A status light shows as a thin line in the front of a laboratory instrument. The front wall is 3.5 mm thick and bowed outward to a radius of 1,000 mm; its slot has round ends and is 203 mm long and at least 3.3 mm high. Twelve LEDs at 16 mm pitch shine upward from a board inside, 7.5 mm behind the wall's outer face and just below the slot's lower edge. The part must bring their light to the front as an even line, flush with the wall, and must not be pushed out or in. Yearly need: 600.

Light that enters from below has to leave through the front edge, so I use a flat strip of 3 mm diffusing acrylic and let its cut edge glow. Laser cutting gives the bowed outline without a tool.

The front edge follows the wall's curve and is 200 mm long, which leaves room for its square corners in the slot's round ends. The strip is 9.5 mm deep, so it reaches 2 mm past the line of LEDs and covers them. Behind the wall it widens to 214 mm. The two 7 mm ears lie against the inside of the wall and are bonded there. They stop the strip from coming out, set its face flush, and keep the adhesive out of the visible line.

The model, in CadQuery:

```python
"""Light strip."""

import math
import cadquery as cq

BOW = 1000  # radius of the front in plan
BOTTOM = 13
WALL = 3.5
DRAFT = 0.5
STRIP_L = 201
STRIP_Z = 57.5
STRIP_T = 3
LEAN = math.tan(math.radians(DRAFT))
LAMP_INSET = 7.5


def drawn_in(z):
    return (z - BOTTOM) * LEAN


def disc(radius):
    return cq.Workplane("XY", origin=(0, BOW, 0)).circle(radius).extrude(STRIP_T)


face = BOW - drawn_in(STRIP_Z)
strip = cq.Workplane("XY").rect(STRIP_L - 1, 60).extrude(STRIP_T).intersect(disc(face))
# ears that are bonded to the inside of the wall
back = (
    cq.Workplane("XY")
    .rect(STRIP_L + 13, 60)
    .extrude(STRIP_T)
    .intersect(disc(face - WALL - 0.02))
)

result = strip.union(back).cut(disc(face - LAMP_INSET - 2))
```
